Where a floor lamp's column meets its domed base, a visible ring must centre the column and cover the joint. The base offers a 32 mm flat with a 14 mm hole; the column is a 25 mm tube ending in a 25 mm flange, 2.5 mm thick, and a 13.7 mm threaded nipple runs down from it through the ring. A nut under the base clamps the stack with about 7 kN, the arms add up to 10.9 N m of bending, and 2,000 rings a year are wanted in polished nickel for dry rooms.

The ring is squeezed, seen and round, so I turn it from free-cutting brass C360, then polish and plate it all over.

At 31.5 mm across it stays inside the base's 32 mm flat. A recess 25.2 mm wide and 2.5 mm deep takes the whole flange, so the flange's seam disappears and the tube seems to rise from the collar's top face. The 0.1 mm gap all round centres the column.

Total height is 4.5 mm, which leaves a 2 mm floor under the flange. The clamp presses on the ring between 25 and 14 mm diameter, 337 mm², so 7,000 / 337 gives 21 MPa. The arms' bending acts on the same face, whose section modulus is 1,383 mm³: 10,900 / 1,383 adds 8 MPa at one edge and takes 8 MPa off the other. The joint stays closed, and the peak is 29 MPa, which is light for brass. The 14 mm bore clears the nipple, and a 1 mm radius softens the upper outside edge.

CAD program (OpenSCAD, mm):

```openscad
// Foot collar.

$fn = 96;

NIPPLE_HOLE = 14;
COLUMN_D = 25;
COLLAR_D = 31.5;
COLLAR_H = 4.5;
EDGE_R = 1;
INSERT_FLANGE = 2.5;
COLLAR_SEAT = INSERT_FLANGE;
COLLAR_BORE = COLUMN_D + 0.2;

eps = 0.01;

// Disc with a rounded top edge
module collar_body() {
    rotate_extrude()
        polygon(concat(
            [[0, 0], [COLLAR_D / 2, 0]],
            [for (a = [0 : 5 : 90])
                [COLLAR_D / 2 - EDGE_R + EDGE_R * cos(a),
                 COLLAR_H - EDGE_R + EDGE_R * sin(a)]],
            [[0, COLLAR_H]]
        ));
}

difference() {
    collar_body();

    // Nipple hole
    translate([0, 0, -eps])
        cylinder(d = NIPPLE_HOLE, h = COLLAR_H + 2 * eps);

    // Seat for the column and the insert flange
    translate([0, 0, COLLAR_H - COLLAR_SEAT])
        cylinder(d = COLLAR_BORE, h = COLLAR_SEAT + eps);
}
```
